A ball screw's 10 mm journal must be carried in a deep-groove bearing with a 25 mm bore, 15 mm wide, whose inner ring has a 33.6 mm shoulder. Take the bearing's front face as datum. The screw's 14 mm shoulder lies 2 mm ahead of it, and there the ball nut, 32 mm across, must also find its hard stop at the end of its travel. From the rear, a clamped axle enters the same bearing bore by 4 mm. The part passes up to 3,400 N of thrust from the screw into the inner ring, turns with the screw at 120 rpm, and runs inside a 36.5 mm bore. Make it for 3,000 units a year.

One turned piece in C45 fills the step from journal to bearing and serves as the stop. Its flange, 31 mm across and 2 mm thick, lies flat on the inner ring. The nut reaches out over that ring, where its impact passes straight through in compression. The screw's thrust enters further in, at the 14 mm shoulder, and loads the flange just outside the seat: 3,400 N gives 22 N/mm² in shear and about 130 in bending. The axle's clamping force takes the same way and adds to it: 6,000 N more makes 60 and about 360, where untreated C45 yields at about 300. The bar is therefore bought quenched and tempered, which yields at about 430, and the clamping force must stay below 6,000 N. The flange keeps 2.75 mm clear of the surrounding bore.

The seat is 10.8 mm long. With the axle's 4 mm that makes 14.8 mm in a 15 mm bearing, so the two never touch and the clamping force goes through the inner ring. The ring may be 0.12 mm narrow, which leaves a gap of 0.08 mm, so neither length may come out over its size. The seat is ground to 25.012 mm for a light press fit. The 10.05 mm bore slips over the journal. Shoulder and bore are finished in one chucking, and the flange's front face is then made parallel to the shoulder within 0.01 mm. The screw is clamped against that face, and any tilt there would make it wobble, because the bore has 0.05 mm of play and cannot hold it straight.

The model, in build123d:

```python
"""Bearing sleeve.

z = 0 is the flange's front face, 2 mm ahead of the bearing's front face, and z runs to the rear.
MAIN_X and SHOULDER_X are counted from a point on the screw's axis 32 mm behind the bearing's front face.
"""

from build123d import *

FIT = 0.05
LEAD_IN, EDGE = 0.5, 0.3  # chamfers of seats, and of other edges
PRESS = 0.012  # m5 on a bearing's journal
MAIN_BEARING, MAIN_X = (25, 52, 15, 33.6), -32  # 6205
SHOULDER_X = -34  # the screw's shoulder, where the nut stops
JOURNAL_D = 10
SLEEVE_FLANGE_D, SLEEVE_FLANGE_L, SLEEVE_SEAT_L = 31, MAIN_X - SHOULDER_X, 10.8
UP = (Align.CENTER, Align.CENTER, Align.MIN)


def rod(d, z0, z1, mode=Mode.ADD):
    with Locations((0, 0, z0)):
        Cylinder(d / 2, z1 - z0, align=UP, mode=mode)


def bore(d, z0, z1):
    rod(d, z0, z1, Mode.SUBTRACT)


def rims(builder, *places):
    """The circular edges at the given (diameter, z)."""
    circles = builder.edges().filter_by(GeomType.CIRCLE)
    return [e for e in circles if any(abs(e.radius - d / 2) < 1e-3 and abs(e.arc_center.Z - z) < 1e-3 for d, z in places)]


end = SLEEVE_FLANGE_L + SLEEVE_SEAT_L
with BuildPart() as sleeve:
    rod(SLEEVE_FLANGE_D, 0, SLEEVE_FLANGE_L)  # the nut's rear stop
    rod(MAIN_BEARING[0] + PRESS, SLEEVE_FLANGE_L, end)
    bore(JOURNAL_D + FIT, 0, end)
    chamfer(rims(sleeve, (MAIN_BEARING[0] + PRESS, end)), LEAD_IN)
    chamfer(rims(sleeve, (SLEEVE_FLANGE_D, 0), (JOURNAL_D + FIT, 0), (JOURNAL_D + FIT, end)), EDGE)

result = sleeve.part
```
